- Carries a cooling blower low on the side of a round furnace.
- Datum: the furnace's axis (distances outward), and the blower's sole as height 0.
- It is fixed to a shell of 700 mm outside radius.
- The blower stands on four feet with M8 bolts, at 1015 and 1130 mm out and 48 mm to either side. The feet reach to 1143 mm, and 60 mm to either side.
- A gusset 8 mm thick supports the middle from below, as far as 1102 mm.
- The blower's cable is tied to wire bridges on one side, 17 mm below the sole.
- Load: 11 kg, centred about 1050 mm out, running at 2800 rpm.
- Nuts are tightened from below.
- Dry shop; 30 a year.

A flat plate would be simplest, but it would flex beside the central gusset and give the cable nowhere to go. So I bend 4 mm S235 sheet into a shallow channel with its flanges down. The underside stays open for a spanner.

It is 160 mm wide, 20 mm more than the feet on either side, and ends at 1152 mm, just past them. The flanges are 26 mm deep over all, which gives a flat side for the cable bridges at 17 mm.

Even without the gusset, 108 N at 350 mm from the shell gives 38 N·m. On a section modulus of about 1480 mm³ that is 26 MPa.

The top is cut to the shell's 700 mm radius for an even weld. The flanges end square, as the curve there departs from a straight cut by only about 1 mm. Four 10 mm holes give the M8 bolts some play.

The model, in build123d:

```python
"""Blower bracket."""

from math import sqrt
from build123d import *

SHELL_R = 700
DECK_Z = 1690
WALL_OUT_R = 525
BLOWER_R = 1050
BLOWER_LEGS = (-80, 35)
BLOWER_FEET = [(x, side) for x in BLOWER_LEGS for side in (-48, 48)]
BRACKET_W = 160
BRACKET_H = 26
BRACKET_T = 4
BRACKET_R = 1152
BRACKET_HOLE, BRACKET_HOLES = 10, [(BLOWER_R - x, side) for x, side in BLOWER_FEET]
ON_FLOOR = (Align.CENTER, Align.CENTER, Align.MIN)
CUT = Mode.SUBTRACT


def chord(r, side):
    """How far out a circle of radius r lies, at that distance to the side."""
    return sqrt(r * r - side * side)


def boss(d, z0, z1, at=((0, 0),), mode=Mode.ADD):
    with Locations(*[(x, y, z0) for x, y in at]):
        Cylinder(d / 2, z1 - z0, align=ON_FLOOR, mode=mode)


def bore(d, z0, z1, at=((0, 0),)):
    boss(d, z0, z1, at, CUT)


def block(x, y, z, corner=0, along=Axis.Z, mode=Mode.ADD):
    """A box between three pairs of limits, with the edges along one axis rounded."""
    box = Solid.make_box(x[1] - x[0], y[1] - y[0], z[1] - z[0], Plane((x[0], y[0], z[0])))
    add(box.fillet(corner, box.edges().filter_by(along)) if corner else box, mode=mode)


def fit_to_shell():
    bore(2 * SHELL_R, -DECK_Z, DECK_Z)


half, t = BRACKET_W / 2, BRACKET_T
with BuildPart() as bracket:
    block((WALL_OUT_R, BRACKET_R), (-half, half), (-BRACKET_W, 0), 2 * t, Axis.X)
    block((WALL_OUT_R, BRACKET_R), (t - half, half - t), (-BRACKET_W, -t), t, Axis.X, CUT)
    block((WALL_OUT_R, BRACKET_R), (-half, half), (-BRACKET_W, -BRACKET_H), mode=CUT)
    fit_to_shell()
    block((0, chord(SHELL_R, half - 2 * t)), (-half, half), (-BRACKET_H, 0), mode=CUT)
    bore(BRACKET_HOLE, -t, 0, BRACKET_HOLES)

result = bracket.part
```
